6,000 rings a year are needed, one for each end of a servo motor's magnet rotor. Metal is drilled out of them to balance the rotor for 4,500 rpm.

- Shaft seat: 14.03 mm, pressed. The ring's inner face lies against the iron core that carries the magnets.
- The shaft's 16 mm shoulder will be placed to suit the front ring.
- The rotor's band is 26 mm across, and the stator's bore 27 mm. The ring must not stand out past the band.
- Up to 10 mm of length is free at each end.
- It must be possible to correct about 1.5 g mm at each end.
- The ring lies 0.1 mm from the ends of neighbouring north and south magnets and must not lead flux between them.

A steel ring would short the magnets' ends, so the metal must be non-magnetic. Brass C360 is also dense, so a small hole removes a useful mass, and it drills cleanly with short chips.

A hole 2 mm wide and 2 mm deep takes out π x 1² x 2 x 0.0085 = 0.05 g. At a radius of 10 mm that is 0.5 g mm, so three or four holes side by side make the correction. A thickness of 3 mm leaves 1 mm below such a hole.

The outside is 25 mm, 0.5 mm a side within the band. The bore is reamed to 14.00 mm for the press fit. Both faces have broken edges, so the ring can go on either way round. It is turned from bar, parted off and faced on the second side.

CAD program (FreeCAD, mm):

```python
"""Balance ring."""

import math

import FreeCAD as App
import Part
from FreeCAD import Vector

EDGE = 0.3
CORE_BORE = 14
RING_D, RING_T = 25, 3
RING_OUTSIDE = [(RING_D, 0, EDGE), (RING_D, RING_T, EDGE)]
RING_INSIDE = [(CORE_BORE, 0, EDGE), (CORE_BORE, RING_T, EDGE)]


def corners(profile):
    """The (radius, z) points of a closed turned profile, with its chamfers drawn out."""
    plain, points = [(p[0] / 2, p[1]) for p in profile], []
    for k, (r, z) in enumerate(plain):
        if len(profile[k]) == 2:
            points.append((r, z))
            continue
        for other in plain[k - 1], plain[(k + 1) % len(plain)]:
            share = profile[k][2] / math.dist(other, (r, z))
            points.append((r + (other[0] - r) * share, z + (other[1] - z) * share))
    return points


def section(outside, inside=None):
    """Half of a turned piece's section, from its outer and inner profiles, both listed from front to rear."""
    inside = inside or [(0, outside[0][1]), (0, outside[-1][1])]
    points = [Vector(r, 0, z) for r, z in corners(outside + inside[::-1])]
    return Part.Face(Part.makePolygon(points + points[:1]))


ring = section(RING_OUTSIDE, RING_INSIDE).revolve(Vector(0, 0, 0), Vector(0, 0, 1), 360)

result = ring
Part.show(result)
```
